The base beam of a home exercise machine is a steel tube, 120 x 40 mm with 4 mm walls and 15 mm outer corner radii. This part closes each end and lets a cross-tube be bolted against it. The cross-tube is 40 mm high with 8 mm corner radii. It has three 9 mm holes in its 4 mm wall, on the beam's centreline at -40, 0 and 40 mm, for M8 x 16 screws driven from the cross-tube's side; nobody can reach inside the beam. In the worst case the floor pushes up with 2.8 kN, 50 mm outside the joint face. 4,000 are needed a year.

The joint must carry 2.8 kN x 50 mm = 140 N·m, and the screws can only be turned from outside, so the threads have to be in this part. I make it a laser-cut plate of S235 steel, which welds readily to the beam.

The outline repeats the tube's, 120 x 40 with 15 mm corners, so that the weld can run all round and nothing sticks out. Three M8 threads sit at 40 mm pitch on the centreline. The cross-tube's flat is 40 - 2 x 8 = 24 mm high, so the joint pries over half of that: 140 N·m / 12 mm = 11.7 kN, or 3.9 kN a screw.

The plate is 8 mm thick, which gives each thread a full screw diameter of engagement. An M8 x 16 screw reaches 12 mm past the cross-tube's wall, so it fills the thread and ends 4 mm inside the beam.

CAD program (FreeCAD, mm):

```python
"""Beam plate."""

import FreeCAD as App
import Part
from FreeCAD import Vector

BASE_H = 40
BEAM_W, BEAM_R, BEAM_PLATE = 120, 15, 8
BASE_BOLTS = (-40, 0, 40)

plate = Part.makeBox(BEAM_W, BASE_H, BEAM_PLATE, Vector(-BEAM_W / 2, -BASE_H / 2, 0))
corners = [e for e in plate.Edges if abs(e.tangentAt(e.FirstParameter).z) > 0.99]
plate = plate.makeFillet(BEAM_R, corners)

holes = [Part.makeCylinder(8 / 2, BEAM_PLATE + 2, Vector(x, 0, -1)) for x in BASE_BOLTS]
result = plate.cut(holes)

Part.show(result)
```
